Design the ram that lifts a 2,000 kg pallet truck. The load sits on it through an 18 mm ball, whose centre is the datum.

It runs in a 35 mm bronze guide with a polyurethane seal and a wiper; guide, seal and wiper are slipped on over its top end. The cylinder below is 40.4 mm in bore. When the ram is right down, the cylinder's floor is 258 mm below the datum, and the guide's lower end is 123 mm above that floor. Travel must be 115 mm, ended by the guide.

Thrust is up to 24 kN. When the truck is lifted by its frame, the ram must hang from two M6 screws that point at it from opposite sides, 16 mm below the datum, with their tips 27 mm apart.

The exposed part meets dust. 1,000 a year.

A seal that runs on this surface for years wants it hard, smooth and free of rust. The ram is C45, turned, induction hardened, ground and hard chromed, 0.05 mm under 35 mm.

The foot has a collar 39.5 mm across and 8 mm high. The guide's end is 123 mm above the floor, so 123 - 8 leaves the 115 mm of travel, and the collar stops there without any separate part. Grinding can't reach into a sharp corner above the collar, and a radius left there would meet the guide's edge before the collar does. So a relief groove 3 mm wide and 0.3 mm deep lies directly above the collar; a radius of up to 0.3 mm in its corner stays clear of the guide.

The top ends 5 mm below the ball's centre and has a cone 18.3 mm across, made by the point of a 20 mm drill, which centres the ball and keeps it from rolling out. A neck 26 mm in diameter and 10 mm wide lies level with the screws, with 0.5 mm to each tip, so they carry nothing while the truck works. Even there, 24 kN is only 45 MPa.

Above the neck the head is 33 mm across, with a chamfer, and a cone below the neck leads up to full size. Seal and wiper slide on without being cut.

The model, in OpenSCAD:

```openscad
// Ram.

$fn = 96;

play = 0.05;
ram_d = 35;
ram_l = 253;
ball_d = 18;
ball_sunk = 5;
ram_collar_d = 39.5;
ram_collar_h = 8;  // ends the lift against the guide
relief_w = 3;
relief_depth = 0.3;  // the grinding wheel runs out here; corner radius 0.3 at most
neck_d = 26;
neck_w = 10;
neck_z = -16;

ball_seat = ball_d / 2 / sin(59);  // from the ball's centre to the tip of its drilled seat

r = (ram_d - play) / 2;
collar = ram_collar_d / 2;
top = -ball_sunk;
foot = -ball_sunk - ram_l;
neck = neck_z - neck_w / 2;

module body() {
    rotate_extrude()
        polygon([
            [0, foot], [collar - 1, foot], [collar, foot + 1], [collar, foot + ram_collar_h],
            [r - relief_depth, foot + ram_collar_h],
            [r - relief_depth, foot + ram_collar_h + relief_w],
            [r, foot + ram_collar_h + relief_w],
            [r, neck - 3], [r - 1, neck], [r - 1, top - 1], [r - 2, top], [0, top]  // the head is smaller, to lead the seal on
        ]);
}

module groove() {
    translate([0, 0, neck])
        rotate_extrude()
            translate([neck_d / 2, 0])
                square([(ram_d - neck_d) / 2, neck_w]);
}

module seat() {
    translate([0, 0, -ball_seat])
        cylinder(h = ball_seat, r1 = 0, r2 = ball_seat * tan(59));
}

difference() {
    body();
    groove();
    seat();
}
```
